A servo motor drives a robot's waist through this pinion. Measure z down from the motor's face. The shaft is 35 mm, 65 mm long, with a 10 x 8 x 40 mm key starting at z = 14 and an M8 thread in its end. The mating wheel has 86 teeth of module 2.5, fills z = 96 to 116 and lies 135 mm away. A lip seal, 65 x 85 x 10 mm, sits at z = 10 to 20 and keeps the gear grease out of the motor. Pinion and motor are joined first and then lowered together through the seal, into a 72 mm bore. The brake can put 44 N m on the shaft; speed is up to 3,000 rpm. Make 150 a year, for three-shift running.

The centre distance sets the teeth: 2 x 135 / 2.5 − 86 = 22. Their tip diameter is 60 mm, so they pass through the 65 mm seal without touching it. The teeth are 24 mm wide, 2 mm over the wheel at each end.

At 44 N m the tooth force is 1,600 N, about 97 MPa at the root. Wear over three shifts matters more than strength, so I take 16MnCr5, turned, hobbed and case-hardened. The seal's track and the bore are ground afterwards; the lip runs at about 10 m/s.

The hub is 65 mm across, giving the seal its track and leaving 3.5 mm to the bore round it. A 47 mm neck, below the tooth roots, lets the hob run out. The bore is closed at its far end, so the keyway is slotted, not broached, and the tool runs out in a groove. The slot's corners reach 42.8 mm across, so the groove is turned to 44 mm; in one of 42 mm the tool would end against solid metal there. A 17 mm wall rests on the shaft's end, and an M8 screw, sunk inside the pinion, clamps it there. A copper ring under its head, 8 x 12 x 1 mm, keeps grease from creeping through the screw's hole and the keyway, past the lip seal.

CAD program (build123d, mm):

```python
"""Waist pinion."""

import math
from collections import namedtuple
from build123d import *

Bolts = namedtuple("Bolts", "size circle count start length depth")  # metric size, bolt circle, number, first angle, screw length, thread depth
Gear = namedtuple("Gear", "module teeth start end")
Motor = namedtuple("Motor", "flange plate spigot spigot_h shaft shaft_l body length cap cap_l bolts key end_screw sockets")
Key = namedtuple("Key", "width height length start shaft_depth hub_depth")


def polar(length, angle):
    return length * math.cos(math.radians(angle)), length * math.sin(math.radians(angle))


MAIN_MOTOR = Motor(180, 20, 114.3, 4, 35, 65, 156, 230, 128, 45, Bolts(12, 200, 4, 45, 35, 18), Key(10, 8, 40, 14, 5, 3.3), 8, (160, 250))
BACKLASH = 0.1
WAIST_PINION = Gear(2.5, 22, 94, 118)
WAIST_PINION_BLANK = [(35, 6, 1), (65, 6, 1), (65, 73, 2), (47, 73), (47, 94), (60, 94), (60, 118), (14.5, 118), (14.5, 82), (9, 82), (9, 65), (44, 65), (44, 59), (35, 59)]


def disc(at, r):
    return Face(Wire.make_circle(r, Plane((*at, 0))))


def prism(face, low, high):
    return Solid.extrude(face.translate((0, 0, low)), (0, 0, high - low))


def corners_of(profile):
    """A turned profile as points (radius, z), with its chamfers."""
    points = []
    for k, (d, z, *size) in enumerate(profile):
        here = Vector(d / 2, z)
        ways = [(Vector(profile[j % len(profile)][0] / 2, profile[j % len(profile)][1]) - here).normalized() for j in (k - 1, k + 1)]
        points += [(round(p.X, 4), round(p.Y, 4)) for p in ([here + way * size[0] for way in ways] if size and size[0] > 0 else [here])]
    return points


def toothed(gear, shift=0):
    """A spur gear's body with involute teeth of 20 degrees, one of them on +X."""
    pitch_r, angle = gear.module * gear.teeth / 2, math.radians(20)
    base, root, tip = pitch_r * math.cos(angle), pitch_r - 1.25 * gear.module, pitch_r + gear.module
    involute = lambda r: math.tan(a := math.acos(min(1, base / r))) - a
    half = lambda r: math.degrees((math.pi * gear.module / 2 - BACKLASH) / (2 * pitch_r) + involute(pitch_r) - involute(r))
    foot, edges = max(base, root), []
    for k in range(gear.teeth):
        middle, step = 360 * k / gear.teeth, 360 / gear.teeth
        radii = [foot + (tip - foot) * t for t in (0, 0.1, 0.3, 0.6, 1)]
        edges += [Edge.make_spline([Vector(*polar(r, middle + way * half(r))) for r in radii]) for way in (-1, 1)]
        edges += [Edge.make_line(polar(root, middle + way * half(foot)), polar(foot, middle + way * half(foot))) for way in (-1, 1) if foot > root]
        edges.append(Edge.make_three_point_arc(*[polar(tip, middle + way * half(tip)) for way in (-1, 0, 1)]))
        edges.append(Edge.make_three_point_arc(*[polar(root, middle + a) for a in (half(foot), step / 2, step - half(foot))]))
    return prism(Face(Wire.combine(edges)[0]), gear.start + shift, gear.end + shift)


def tooth_gaps(gear, shift=0):
    return prism(disc((0, 0), gear.module * (gear.teeth / 2 + 2)), gear.start + shift, gear.end + shift).cut(toothed(gear, shift))


def turned(profile):
    with BuildPart() as piece:
        with BuildSketch(Plane.XZ) as outline:
            Polygon(*corners_of(profile), align=None)
            for d, z, size in [corner for corner in profile if corner[2:] and corner[2] < 0]:
                fillet(outline.vertices().sort_by_distance((d / 2, z))[0], -size)
        revolve(axis=Axis.Z)
    return piece.part


blank = WAIST_PINION_BLANK
gear = WAIST_PINION
shift = 0
motor = MAIN_MOTOR

with BuildPart() as pinion:
    add(turned(blank))
    add(tooth_gaps(gear, shift), mode=Mode.SUBTRACT)
    Box(motor.shaft / 2 + motor.key.hub_depth, motor.key.width, motor.shaft_l - 3, align=(Align.MIN, Align.CENTER, Align.MIN), mode=Mode.SUBTRACT)

result = pinion.part
```
